Infrared sensors in a cleaning robot look out through a slit in its moving bumper. Close that slit against dust without blinding them.

Heights are from the floor, radii from the robot's upright axis. The slit runs from 69.6 to 78.4 high and reaches 68° to each side of straight ahead, broken by four narrow posts. The bumper's inner face has a radius of 157.6 at the slit and widens upward by 0.6°. Three sensors sit behind it at 0° and ±38°, their fronts at radius 149.5. The chassis wall behind has a radius of 151. The bumper moves back 4 mm in a knock, and nothing may touch then. A fixed deck starts at height 82.

Expect knocks, wiping with a damp cloth and household cleaners. Yearly need: 50,000.

One clear band behind all the panes is simpler than separate windows, and the posts hide nothing that matters. Polycarbonate passes infrared and survives knocks that would crack acrylic.

The band runs from 67 to 81 mm high, so it overlaps the slit by 2.6 mm above and below for glue and stays 1 mm under the deck. It ends just past the last pane, at about 69°. Its outer face follows the bumper's 0.6° slope at a constant 0.1 mm, which is the glue line.

The thickness grows from 1.4 mm at the lower edge to 1.7 mm at the upper one. That lets the band be moulded on edge and drawn upward without slides, and the gate lands on the upper edge, out of the sensors' view.

The inner face lies at radius 155.9 or more. After a 4 mm knock about 1 mm remains to the chassis wall and more than 2 mm to the sensors.

CAD program (FreeCAD, mm):

```python
"""Slit lens."""

import FreeCAD as App
import Part
from FreeCAD import Vector
from math import cos, radians, sin, tan

DRAFT = 0.6
GLUE = 0.1  # thickness of a glue line
RADIUS = 160.0
TOP = 90.0
BAND_TOP = 34.0
SLIT_Z = (70.0, 78.0)
SLIT_END = 68.0


def lean(height, draft=DRAFT):
    return abs(height) * tan(radians(draft))


def bearing(angle, r):
    a = radians(angle)
    return r * sin(a), -r * cos(a)


def slab(x0, x1, y0, y1, z0, z1):
    return Part.makeBox(x1 - x0, y1 - y0, z1 - z0, Vector(x0, y0, z0))


def bumper_inside(z):
    return RADIUS - 2.8 + (z - BAND_TOP) * lean(1)


def make_slit_lens():
    low, high = SLIT_Z[0] - 3, SLIT_Z[1] + 3
    base = Vector(0, 0, low)
    outer = Part.makeCone(bumper_inside(low) - GLUE, bumper_inside(high) - GLUE, high - low, base)
    inner = Part.makeCone(bumper_inside(low) - 1.5, bumper_inside(low) - 1.65, high - low, base)
    lens = outer.cut(inner)
    return lens.cut(slab(-200, 200, bearing(SLIT_END + 1.5, RADIUS)[1], 200, 0, TOP))


result = make_slit_lens()
Part.show(result)
```
